This wall closes the front of a cargo drone's body outdoors, admits cooling air and carries a removable cover's front; 50 a year. From the body's centre on the floor plate, nose to -y, the body's front edge lies at y = -260 between x = ±92.4, then runs back at 60° to 50 mm brackets on lines at 210° and 330° from (0, -100); a third bracket passes at x = 0 up to the top plate (z = 64 to 65.5), whose edge here lies 2.1 mm inside the body's, and 8 mm posts stand at (±86, -249). M4 screws enter the top plate from above at these posts and at (±16, -251). A cover whose underside starts at (0, -262, 110) rises 15° rearward and folds down 54° at its sides; it seats on a gasket squeezed to 1.6 mm, with M3 screws at (±66, -254.8, 111.9) and (±103.2, -229.7, 96.8), while a lamp lead enters at x -43, z 52 and M3 clip screws at x ±68, z 88.

Fifty a year won't pay for a mould, and the sloping roof line, inward ledge and tilted bosses would need support in a filament print. Nylon powder carries them as they grow, so I sinter the wall in PA12.

The skin is 1.8 mm thick. Under the cover it turns into a ledge 11 mm wide and 3 mm thick, which backs the gasket. Four stops, 7 mm across and 1.6 mm high, pass through the gasket, so the cover seats on plastic and the screws can't crush the rubber further. Below them, 9 mm bosses take heat-set M3 inserts.

Two pairs of eyes, bored 8.4 mm, slip over the 8 mm posts; with the plates above and below them, the wall needs no screws of its own. The front opening is 50.6 mm wide, 0.3 mm clear of the bracket on each side. Five upright vents, 4 x 26 mm, let air in. Holes in the ledge let a driver reach the top plate's screws.

The model, in CadQuery:

```python
"""Nose wall. Here z counts from the ground: the floor plate's upper face, the brief's z = 0, lies at z = 528."""

import math
import cadquery as cq

SIDES = (1, -1)
CLEAR = {3: 3.4, 4: 4.5, 5: 5.5, 6: 6.6}


def sin(angle):
    return math.sin(math.radians(angle))


def cos(angle):
    return math.cos(math.radians(angle))


def tan(angle):
    return math.tan(math.radians(angle))


def polar(radius, angle, across=0.0):
    return radius * cos(angle) - across * sin(angle), radius * sin(angle) + across * cos(angle)


def spoke(radius, angle, across=0.0):
    """Three arms spread from a point behind the centre, and three from a point before it."""
    x, y = polar(radius, angle, across)
    return x, y + math.copysign(WAIST, sin(angle))


ARM_Z = 560
WAIST = 100
BODY_R = 160
BAY_H = 64
PLATE_T = 1.5
BODY_X, NOSE_Y = BODY_R / cos(30), -WAIST - BODY_R
FLOOR_Z, ROOF_Z = ARM_Z - BAY_H / 2, ARM_Z + BAY_H / 2
TOP_Z = ROOF_Z + PLATE_T
WALL = 1.8
WALL_GAP = 0.3
POST_D, POST_R = 8, 172
END_POSTS = [spoke(POST_R, a) for a in (240, 300)]
EYE_D, EYE_BORE, EYE_H = 13, POST_D + 0.4, 8
VENTS_X, VENT_Z, VENT_W, VENT_H = [46 + 9 * k for k in range(5)], 550, 4, 26
LAMP_X, LAMP_Z = -43, 580
INSERT_HOLE = 4
LAMP_HOLE = 6
NOSE_SCREWS = [(s * 68, 616) for s in SIDES]
HOOD_Y, HOOD_Z, HOOD_SLOPE = NOSE_Y - 2, 638, 15
HOOD_FRONT, HOOD_REAR, HOOD_L = 88, 78, 125                     # half widths, length
COVER_R = 4
FLAP_ANGLE = 54
GASKET_T = 2
GASKET_SQUEEZE = 0.4
STOP_D = 7
LEDGE_W, LEDGE_T, BOSS_D, BOSS_L, DRIVER_WAY = 11, 3, 9, 8, 8.4
COVER_SCREW, FLAP_SCREW = (66, 7.5, 0), (24, 26.5, 0)
FORK_W = 50
FORK_SCREWS = [(r, s * 16) for r in (137, 151) for s in SIDES]  # along the spoke and across it
HOOD = cq.Location((0, HOOD_Y, HOOD_Z), (1, 0, 0), HOOD_SLOPE)
HOOD_TAPER = math.degrees(math.atan2(HOOD_FRONT - HOOD_REAR, HOOD_L))
FLAP_HINGE = cq.Location((HOOD_FRONT, 0, 0), (0, 0, 1), HOOD_TAPER)
FLAP_PLANE = FLAP_HINGE * cq.Location((0, 0, -COVER_R), (0, 1, 0), FLAP_ANGLE) * cq.Location((0, 0, COVER_R))
COVER_SEATS = [HOOD * cq.Location(COVER_SCREW), HOOD * FLAP_PLANE * cq.Location(FLAP_SCREW)]  # right side
TOP_SCREWS = [spoke(r, 270, y) for r, y in FORK_SCREWS] + END_POSTS
ROOF_DROP = GASKET_T - GASKET_SQUEEZE
RAISE = 200


def prism(points, foot):
    return cq.Workplane("XY", origin=(0, 0, foot)).polyline(points).close().extrude(RAISE)


def body_plan(inset=0.0):
    shift = inset * tan(15)
    corners = [(BODY_X - inset, WAIST - shift), ((BODY_R - inset) * tan(30), WAIST + BODY_R - inset)]
    right = [(x, -y) for x, y in corners[::-1]] + corners
    return right + [(-x, -y) for x, y in right]


def between_forks(first, last):
    """The plan between the forks at two azimuths."""
    gap = FORK_W / 2 + WALL_GAP
    return [spoke(100, first, gap), spoke(300, first, gap), spoke(500, (first + last) / 2), spoke(300, last, -gap), spoke(100, last, -gap)]


def nose_band(width, foot):
    return (
        prism(body_plan(), foot)
        .edges("|Z")
        .fillet(2)
        .cut(prism(body_plan(width), foot))
        .intersect(prism(between_forks(210, 330), foot))
    )


def above(place, drop):
    return cq.Workplane(cq.Plane(place)).workplane(offset=-drop).rect(2000, 2000).extrude(1000)


def under_hood(body, drop):
    """A body trimmed to a roof that lies so far below the cover."""
    flap = above(HOOD * FLAP_PLANE, drop)
    return body.cut(above(HOOD, drop)).cut(flap).cut(flap.mirror("YZ"))


shell = under_hood(nose_band(WALL, FLOOR_Z), ROOF_DROP)
below_ledge = under_hood(
    cq.Workplane("XY", origin=(0, 0, FLOOR_Z)).rect(4 * BODY_R, 4 * BODY_R).extrude(RAISE),
    ROOF_DROP + LEDGE_T,
)
ledge = under_hood(nose_band(LEDGE_W, TOP_Z + 6), ROOF_DROP).cut(below_ledge)
driver_ways = (
    cq.Workplane("XY", origin=(0, 0, TOP_Z))
    .pushPoints(TOP_SCREWS)
    .circle(DRIVER_WAY / 2)
    .extrude(2 * (HOOD_Z - TOP_Z))
)
part = ledge.cut(driver_ways).union(shell)

for z in (FLOOR_Z, ROOF_Z - EYE_H):
    eyes = (
        cq.Workplane("XY", origin=(0, 0, z))
        .pushPoints(END_POSTS)
        .circle(EYE_D / 2)
        .extrude(EYE_H)
        .pushPoints([(x, y - 5) for x, y in END_POSTS])
        .rect(EYE_D, 10)
        .extrude(EYE_H)
    )
    bores = cq.Workplane("XY", origin=(0, 0, z)).pushPoints(END_POSTS).circle(EYE_BORE / 2).extrude(EYE_H)
    part = part.union(eyes.cut(bores))

for seat in COVER_SEATS:
    plane = cq.Plane(seat)
    stop = cq.Workplane(plane).circle(STOP_D / 2).extrude(-ROOF_DROP)
    boss = cq.Workplane(plane).workplane(offset=-ROOF_DROP).circle(BOSS_D / 2).extrude(-BOSS_L).union(stop)
    bore = cq.Workplane(plane).circle(INSERT_HOLE / 2).extrude(-(BOSS_L - 1))
    part = part.union(boss).union(boss.mirror("YZ")).cut(bore).cut(bore.mirror("YZ"))

openings = (
    cq.Workplane("XZ", origin=(0, NOSE_Y, 0))
    .pushPoints([(0, FLOOR_Z)])
    .rect(FORK_W + 2 * WALL_GAP, 2 * BAY_H)
    .pushPoints([(x, VENT_Z) for x in VENTS_X])
    .slot2D(VENT_H, VENT_W, 90)
    .pushPoints([(LAMP_X, LAMP_Z)])
    .circle(LAMP_HOLE / 2)
    .pushPoints(NOSE_SCREWS)
    .circle(CLEAR[3] / 2)
    .extrude(-WALL)
)

result = part.cut(openings)
```
